Inside a robot's wrist, a drive tube along the forearm must turn a cross axis at 90°, one to one. Design the gear on the tube. All positions are distances back from the point where the axes cross.

- Mate: a straight mitre gear, module 4.5, 16 teeth, 14 mm face.
- Drive tube: 30 mm diameter, begins at 95 mm, with a 6 × 6 × 20 key centred at 111. The gear slides onto it when the wrist is fitted.
- Support: two 45 × 68 × 12 bearings side by side, from 44 to 68 mm, put on from behind. The bore round the gear narrows to 52 mm from 74 mm back.
- Inside the gear a second, independent pinion runs in two 25 × 37 × 7 bearings, at 31 to 38 and 81 to 88 mm. They enter from the front.

Peak torque is 52 N m, reversing, at up to 1,310 rpm in fluid grease.

The gear is a hollow shaft with teeth on its front end. At 52 N m the teeth carry 52 / 0.031 = 1.7 kN at mid-face, which bends them with about 94 MPa. Case-hardened 16MnCr5 takes that with ease and resists wear. The blank is turned, the teeth are milled one at a time, and the seats are ground after hardening.

A 50 mm shoulder at 44 mm takes the thrust, which always pushes away from the mate. The 45 mm hub carries both bearings, with a circlip groove behind them. From 78 mm the hub is eased to 44 mm, so the bearings slip over it.

The front bore is 37 mm up to a step at 88 mm, for the inner pinion's bearings. That leaves a 4 mm wall, and 2.7 mm under the circlip groove, the thinnest place. From 90 to 129 mm the bore is 30 mm with a 6 mm keyway, and it takes 34 mm of the tube.

The part in CadQuery (millimetres):

```python
"""Bevel pinion."""

import math
import cadquery as cq

LEAD = 0.5  # lead-in chamfer
RING_PLAY = 0.025  # round the ring of a bearing that slides into its seat or is glued there
GRIP = 0.012
CLIP_PLAY = 0.15  # between a circlip and what it holds
KEYWAY = {5: (5, 3, 2.3), 6: (6, 3.5, 2.8), 10: (8, 5, 3.3)}  # DIN 6885 by width: height, depth in shaft, depth in hub
BACKLASH = 0.05
QUILL_BEARING = (45, 68, 12)
J5_TUBE = (30, 20, -197, 1357)
QUILL_NOSE = -44
BIG_MITRE = (4.5, 16, 14)
SMALL_BEARING, SMALL_BEARING_AT, J6_PINION_SPAN = (25, 37, 7), 31, 50  # 6805; the span lies between the two that carry the J6 pinion


def polar(r, angle):
    return r * math.cos(math.radians(angle)), r * math.sin(math.radians(angle))


QUILL_STEP = QUILL_NOSE - 2 * QUILL_BEARING[2]
SMALL_W = SMALL_BEARING[2]
SMALL_SEAT_R = (SMALL_BEARING[1] + RING_PLAY) / 2
CIRCLIPS = {15: (14.3, 1), 25: (23.9, 1.2), 45: (42.5, 1.75), 60: (57, 2)}  # DIN 471 by shaft: groove, thickness


def groove(d, z, r=None):
    """The corners of the groove for a circlip that holds a face at z."""
    (root, t), z = CIRCLIPS[d], z + CLIP_PLAY
    return [(r or d / 2, z), (root / 2, z), (root / 2, z + t + 0.1), (r or d / 2, z + t + 0.1)]


def half_tooth(module, teeth, r):
    """Half the angle, in radians, that an involute tooth of 20 degrees covers at radius r."""
    pitch, alpha = module * teeth / 2, math.radians(20)
    beta = math.acos(min(1, pitch * math.cos(alpha) / r))
    return (math.pi * module / 2 - BACKLASH) / (2 * pitch) + math.tan(alpha) - alpha - math.tan(beta) + beta


MITRE_TIP, MITRE_ROOT = 0.9, -1.2  # in modules


def cone_point(mitre, height, share=1):
    """(r, z) at a height above the pitch cone on the outer end of a tooth, drawn toward the apex by share."""
    module, teeth, _ = mitre
    return share * (module * teeth / 2 + height * module / math.sqrt(2)), share * (module * teeth / 2 - height * module / math.sqrt(2))


def toe_share(mitre):
    return 1 - mitre[2] / (mitre[0] * mitre[1] / math.sqrt(2))


def mitre_rim(mitre, back):
    """The blank from its front face round the teeth to its back face."""
    toe, low = toe_share(mitre), MITRE_ROOT - 0.15
    return [cone_point(mitre, low, toe), cone_point(mitre, MITRE_TIP, toe), cone_point(mitre, MITRE_TIP), cone_point(mitre, low), (cone_point(mitre, low)[0], back)]


def mitre_flank(mitre):
    """Points (x, y, z) up one flank of the gap that lies on +x, at the outer end: the involute of the back cone, on the plane that touches it."""
    module, teeth, _ = mitre
    virtual, points = teeth * math.sqrt(2), []
    for height in (MITRE_ROOT, -0.7, -0.3, 0.1, 0.5, MITRE_TIP + 0.2):
        r, z = cone_point(mitre, height)
        angle = math.pi / teeth - half_tooth(module, virtual, module * (virtual / 2 + height)) * math.sqrt(2)
        x, y = polar(r, math.degrees(angle) * (0.86 if height == MITRE_ROOT else 1))
        points.append(tuple(c * (r + z) / (x + z) for c in (x, y, z)))
    return points


def mitre_gaps(mitre):
    """The gaps between the teeth, all round."""
    flank = mitre_flank(mitre)
    section = flank + [(x, -y, z) for x, y, z in reversed(flank)]
    ends = [
        cq.Wire.makePolygon([cq.Vector(*p) * share for p in section], close=True)
        for share in (toe_share(mitre) - 0.05, 1.05)
    ]
    gap = cq.Solid.makeLoft(ends, True)
    turns = [(k + 0.5) * 360 / mitre[1] for k in range(mitre[1])]
    return cq.Workplane("XY").newObject([gap.rotate(cq.Vector(0, 0, 0), cq.Vector(0, 0, 1), a) for a in turns])


BIG_FRONT, BIG_BACK = cone_point(BIG_MITRE, MITRE_ROOT - 0.15, toe_share(BIG_MITRE))[1], -QUILL_NOSE - 1.5
BEVEL_PINION_END = 129
J6_PINION_TAIL = SMALL_BEARING_AT + J6_PINION_SPAN
J6_PINION_END = J6_PINION_TAIL + SMALL_W
BEVEL_HUB_R = (QUILL_BEARING[0] + GRIP) / 2
BEVEL_TAIL, BEVEL_TAIL_R = 76, 22  # behind the circlip the hub is eased, so that its bearings slip over
BEVEL_PINION_PROFILE = [
    (SMALL_SEAT_R, BIG_FRONT + LEAD),
    (SMALL_SEAT_R + LEAD, BIG_FRONT),
    *mitre_rim(BIG_MITRE, BIG_BACK),
    (25, BIG_BACK),
    (25, -QUILL_NOSE),
    (BEVEL_HUB_R, -QUILL_NOSE),
    *groove(45, -QUILL_STEP, BEVEL_HUB_R),
    (BEVEL_HUB_R, BEVEL_TAIL),
    (BEVEL_TAIL_R, BEVEL_TAIL + 2),
    (BEVEL_TAIL_R, BEVEL_PINION_END - LEAD),
    (BEVEL_TAIL_R - LEAD, BEVEL_PINION_END),
    (J5_TUBE[0] / 2 + 1, BEVEL_PINION_END),
    (J5_TUBE[0] / 2, BEVEL_PINION_END - 1),
    (J5_TUBE[0] / 2, J6_PINION_END + 2),
    (17, J6_PINION_END + 2),
    (17, J6_PINION_END),
    (SMALL_SEAT_R, J6_PINION_END),
]

keyway = cq.Workplane("XY", origin=(0, 0, BIG_FRONT)).box(
    J5_TUBE[0] / 2 + KEYWAY[6][2], 6, BEVEL_PINION_END - BIG_FRONT, centered=(False, True, False)
)

result = (
    cq.Workplane("XZ")
    .polyline(BEVEL_PINION_PROFILE)
    .close()
    .revolve(360, (0, 0, 0), (0, 1, 0))
    .cut(mitre_gaps(BIG_MITRE))
    .cut(keyway)
)
```
